Inside a robot's wrist a 7 mm cable bundle must be held behind the motor, where it starts to flex as the wrist swings ±120°. This part carries the cable clip.

Datum: the wrist's flat rear face, with y and z measured from the motor's axis.

- Fixing: two M3 threads in the rear face at y −25, z 6.5 and 20.5.
- The wrist is open behind from y −21.5 to 36 and z −36 to 36. The motor, 40 mm square, ends 19 mm inside the face.
- A cover leaves 5 mm free behind the face.
- Clip: one M4 screw, 10.9 mm inside the face at y 27.2, z 13.5. Its seat faces +y, turned 30° toward the rear.
- The bundle lies beside the clip's screw, centred at z 2, and needs 6 mm round its centre.

300 a year; dry, under the cover.

The fixing threads lie on one side of the opening and the clip on the other, deeper and at an angle. A strip with one bend joins them: it runs flat along the rear face, crosses the opening and turns 60° inward to the clip.

It is laser cut from 2 mm DC01 and bent once on the brake with a 2 mm inner radius, so no tool has to be made. The strip is 11 mm wide, centred on z 13.5, which keeps it beside the bundle. The foot widens to 24 mm for the two M3 screws, 14 mm apart.

With 2 mm of sheet and a low screw head the foot stays inside the 5 mm under the cover. The M4 thread is tapped straight into the sheet, so there is no loose nut. Zinc plating protects the steel.

The part in build123d (millimetres):

```python
"""Clip bracket. The origin lies on the motor's axis, 45 mm inside the wrist's rear face; x points out of that face."""

import math
from collections import namedtuple
from build123d import *

X, Y, Z = Vector(1, 0, 0), Vector(0, 1, 0), Vector(0, 0, 1)
PITCH = {3: 0.5, 4: 0.7, 5: 0.8, 6: 1, 8: 1.25}
CLEAR = {3: 3.4, 4: 4.5, 5: 5.5, 6: 6.6, 8: 9, 10: 11}
CLIP_D, CLIP_BAND, CLIP_LINING, CLIP_EYE = {"base": 15, "elbow": 9, "forearm": 9, "wrist": 7}, (9, 1.2), (12, 2), 8
BLOCK_X = (-46, 45)
WRIST_CLIP, WRIST_CLIP_LEAN = (32, 23.5, 2), 30
BRACKET, BRACKET_END, BRACKET_FOOT, BRACKET_SCREWS = (2, 11, 2), 6, (-25, 10, 24), 14  # thickness, width and bend radius; the foot's y, length and width


def clip_centre(d):
    """Where the bundle lies, seen from the clip's screw."""
    return d / 2 + CLIP_EYE, 0, d / 2 + CLIP_LINING[1]


WRIST_REAR = Plane((BLOCK_X[1], 0, 0), Y, X)
CLIP_ASIDE, _, CLIP_HEIGHT = clip_centre(CLIP_D["wrist"])
BRACKET_SEAT = Plane(Vector(WRIST_CLIP) + Z * CLIP_ASIDE, -Z, Y.rotate(Axis.Z, -WRIST_CLIP_LEAN)).offset(CLIP_HEIGHT - CLIP_BAND[1])
Holes = namedtuple("Holes", "points out d depth kind sink")


def pair(apart):
    return [(-apart / 2, 0), (apart / 2, 0)]


def holes(plane, z, spots, d, depth, kind="through", sink=None, way=1):
    return Holes([plane.from_local_coords((x, y, z)) for x, y in spots], plane.z_dir * way, d, depth, kind, sink)


BRACKET_SPOTS = [(BRACKET_FOOT[0], BRACKET_SEAT.origin.Z + z) for z, _ in pair(BRACKET_SCREWS)]


def rod(plane, d, z0, z1, mode=Mode.ADD, at=((0, 0),)):
    with Locations(*[plane.location * Pos(x, y, (z0 + z1) / 2) for x, y in at]):
        Cylinder(d / 2, abs(z1 - z0), mode=mode)


def prism(plane, outline, z0, z1, mode=Mode.ADD, taper=0):
    extrude(plane.offset(z0) * outline, amount=abs(z1 - z0), dir=plane.z_dir * math.copysign(1, z1 - z0), taper=taper, mode=mode)


def turned(profile, plane=Plane.XY, mode=Mode.ADD):
    """Revolves (radius, z) points about the plane's z."""
    with BuildSketch(Plane(plane.origin, plane.x_dir, -plane.y_dir)) as section:
        Polygon(*profile, align=None)
    revolve(section.sketch, Axis(plane.origin, plane.z_dir), mode=mode)


def oblong(width, height, r=0, at=(0, 0)):
    with BuildSketch() as outline:
        with Locations(at):
            RectangleRounded(width, height, r) if r else Rectangle(width, height)
    return outline.sketch


def polygon(points, r=0):
    if sum(a[0] * b[1] - a[1] * b[0] for a, b in zip(points, [*points[1:], points[0]])) < 0:
        points = points[::-1]
    with BuildSketch() as outline:
        Polygon(*points, align=None)
        if r:
            fillet(outline.vertices(), r)
    return outline.sketch


def pilot_of(h):
    """Diameter and full-size depth of the drilled hole under a thread or a reamed hole."""
    if h.kind == "ream":
        return h.d - 0.2, h.depth + 1
    return h.d - PITCH[h.d], h.depth + 3 * PITCH[h.d]


def drill(table):
    for h in table.values():
        r = h.d / 2
        profile = [(0, 0), (h.sink[0] / 2, 0), (h.sink[0] / 2, -h.sink[1]), (r, -h.sink[1])] if h.sink else [(0, 0), (r, 0)]
        if h.kind in ("tap", "ream"):
            d, deep = pilot_of(h)
            profile += [(r, -h.depth), (d / 2, -h.depth), (d / 2, -deep), (0, -deep - 0.3 * d)]
        else:
            profile += [(r, -h.depth - 0.5), (0, -h.depth - 0.5)]
        with BuildPart() as hole:
            turned(profile)
        with Locations(*[Plane(p, z_dir=h.out) for p in h.points]):
            add(hole.part, mode=Mode.SUBTRACT)


BRACKET_HOLES = {"clip": holes(BRACKET_SEAT, 0, [(0, 0)], 4, BRACKET[0], "tap through")}
BRACKET_SLOPE = (BLOCK_X[1] + BRACKET[0] - BRACKET_SEAT.origin.X) / math.cos(math.radians(WRIST_CLIP_LEAN))  # from the clip's screw to the outer corner
BRACKET_CORNER = BRACKET_SEAT.from_local_coords((0, -BRACKET_SLOPE, 0))

(t, wide, r), (foot_y, long, across), z = BRACKET, BRACKET_FOOT, BRACKET_SEAT.origin.Z
tip, under = (tuple(BRACKET_SEAT.from_local_coords((0, BRACKET_END, -depth)))[:2] for depth in (0, t))
outer, inner = Vector(BRACKET_CORNER.X, BRACKET_CORNER.Y), Vector(BLOCK_X[1], BRACKET_CORNER.Y - t * math.tan(math.radians(45 - WRIST_CLIP_LEAN / 2)))
with BuildPart() as bracket:
    with BuildSketch(Plane.XY.offset(z)) as section:
        add(polygon([(inner.X, foot_y), (outer.X, foot_y), (outer.X, outer.Y), tip, under, (inner.X, inner.Y)]))
        for corner, radius in ((inner, r), (outer, r + t)):
            fillet(section.vertices().sort_by_distance(corner)[0], radius)
    extrude(amount=wide / 2, both=True)
    prism(WRIST_REAR, oblong(long, across, 2, (foot_y, z)), 0, t)
    rod(WRIST_REAR, CLEAR[3], 0, t, Mode.SUBTRACT, BRACKET_SPOTS)
    drill(BRACKET_HOLES)

result = bracket.part
```
